Wires run through the hollow motor shaft of a robot joint. The shaft turns at 3,030 rpm, so something must keep them off it. That piece turns with the joint's output, at 30 rpm, and also carries the output's encoder ring at the rear, so it must not slip in angle.

Distances run rearward from the output flange's front face, where your piece seats:

- output flange: bore Ø19.2 mm, from 0 to 5.4 mm
- motor shaft: bore Ø20.5 mm, from 6 to 99.7 mm
- encoder ring: bore Ø17.03 mm, from 100.2 to 103 mm, bonded on
- ball bearing 17 × 23 × 4 mm, from 105.5 to 109.5 mm, slid on from behind

In front there is room to radius 30 mm and 8 mm forward. The wires go through with their plugs on, so make the way as wide as you can. Three per arm, 15,000 a year.

The bore decides everything, since plugs must pass it. I take Ø14 mm. That leaves 1.5 mm of wall at the Ø17 mm rear seat and 2.5 mm along the Ø19 mm stem, which clears the motor shaft by 0.75 mm all round.

The tube carries hardly any load, so 6061 is strong enough. It is turned in one piece, drilled, and anodised to give the wires a hard, smooth wall.

At the front a flange of Ø31 × 2 mm sits on the output flange, and a short pilot of Ø19.17 mm centres it. Two M2.5 screws hold it. A 2 mm spring dowel between them takes up all play in angle, which screws in clearance holes can't do.

The step at 100.2 mm locates the encoder ring. The bearing seat has 0.01 mm of play, so the bearing slides on. The front mouth is rounded by 2 mm where the wires bend out.

The part in CadQuery (millimetres):

```python
"""Large cable tube. Turns with the output and shields the wires from the motor shaft. Its flange is screwed to the output flange and clocked without play
by a spring dowel. Its rear end carries the output encoder's ring, and a bearing in the cable bridge steadies it there.
z runs rearward. The output flange's front face, from which the brief measures, lies at z = -68.5."""

import cadquery as cq

PILOT_PLAY, BEARING_PLAY = 0.03, 0.01
LEAD_IN = 0.4
CLEARANCE = {2: 2.4, 2.5: 2.9, 3: 3.4, 4: 4.5}
PILOT_H = 2.5
RELIEF = 0.6
SEAL_PLATE_T = 2.5
SPRING_GAP = 1
COLLAR_T = 1.5
LINING_T = 0.5
CLUTCH_SPRING_H = 1.8
CARRIER_T = 1.7
SHIM_T = 1  # seat of the clutch spring; packed to between 0.7 and 1.3 after running in, which sets the slip torque by 12% either way
RUNNING_GAP = 0.5
RING_H = 1.2
RING_HUB_PROUD = 0.8
READER_T = 0.9
READER_GAP = 0.5
TUBE_DOWEL, TUBE_SCREWS, TUBE_PILOT_STEP = (2, 4), 2, 0.1  # in the flange of the cable tube
BOARD_T = 1.6
TUBE_BEARING_Z = 0.3

out, mate = 70, 1
spline_z, spline_w, cross_w, brim_t = -58, 11, 15, 3
stack, end_turn = 23, 5
# bearings: bore, outside, width, and the radius at which their rings part
bearing = (25, 37, 7, 14.5)
tube_bearing = (17, 23, 4, 9.8)
clip_t, star_t, washer_t = 1.2, 2, 1
stem_r, tube_bore_r = 9.5, 7
tube_flange_r, tube_flange_t = 15.5, 2
tube_screw, tube_screw_r = (2.5, 6), 12.5

# The joint's parts stacked along its axis, from the output to the drive board
floor_z = -out + mate + 0.5
tube_front_z = floor_z - tube_flange_t
front_bearing_z = spline_z + PILOT_H - bearing[2]
cross_z = spline_z + spline_w
seat_z = cross_z + cross_w + brim_t
stack_z = seat_z + SEAL_PLATE_T + 1 + end_turn
stack_top = stack_z + stack
plate_z = stack_top + end_turn + 2.5
bearing_top = plate_z + bearing[2]
hub_top = bearing_top + SPRING_GAP + 1.5
collar_top = hub_top + RUNNING_GAP + COLLAR_T
star_z = collar_top + LINING_T
star_top = star_z + star_t
washer_z = star_top + LINING_T
shim_z = washer_z + washer_t + CLUTCH_SPRING_H
clip_z = shim_z + SHIM_T
carrier_z = clip_z + clip_t
shaft_top = carrier_z + CARRIER_T
ring_seat_z = shaft_top + RUNNING_GAP
ring_top = ring_seat_z + RING_HUB_PROUD + RING_H
board_top = ring_top + READER_GAP + READER_T + BOARD_T

seat = tube_bearing[0] / 2 - BEARING_PLAY / 2
pilot = stem_r + TUBE_PILOT_STEP - PILOT_PLAY / 2
pilot_top = front_bearing_z - RELIEF
top = board_top + TUBE_BEARING_Z + tube_bearing[2]
edge_chamfer, mouth_fillet = 0.3, 0.4

tube = (
    cq.Workplane("XZ")
    .moveTo(tube_flange_r, tube_front_z)
    .lineTo(tube_flange_r, floor_z - edge_chamfer)
    .lineTo(tube_flange_r - edge_chamfer, floor_z)
    .lineTo(pilot, floor_z)
    .lineTo(pilot, pilot_top - LEAD_IN)
    .lineTo(stem_r, pilot_top)
    .lineTo(stem_r, ring_seat_z)
    .lineTo(seat, ring_seat_z)
    .lineTo(seat, top - edge_chamfer)
    .lineTo(seat - edge_chamfer, top)
    .lineTo(tube_bore_r + mouth_fillet, top)
    .tangentArcPoint((tube_bore_r, top - mouth_fillet), relative=False)
    .lineTo(tube_bore_r, tube_front_z + tube_flange_t)
    .tangentArcPoint((tube_bore_r + tube_flange_t, tube_front_z), relative=False)
    .close()
    .revolve(360, (0, 0, 0), (0, 1, 0))
)

flange_face = cq.Workplane("XY", origin=(0, 0, floor_z))
tube = (
    tube.copyWorkplane(flange_face)
    .polarArray(tube_screw_r, 90, 360, TUBE_SCREWS)
    .hole(CLEARANCE[tube_screw[0]], tube_flange_t)
)
tube = (
    tube.copyWorkplane(flange_face)
    .pushPoints([(tube_screw_r, 0)])
    .hole(TUBE_DOWEL[0], tube_flange_t)
)

result = tube
```
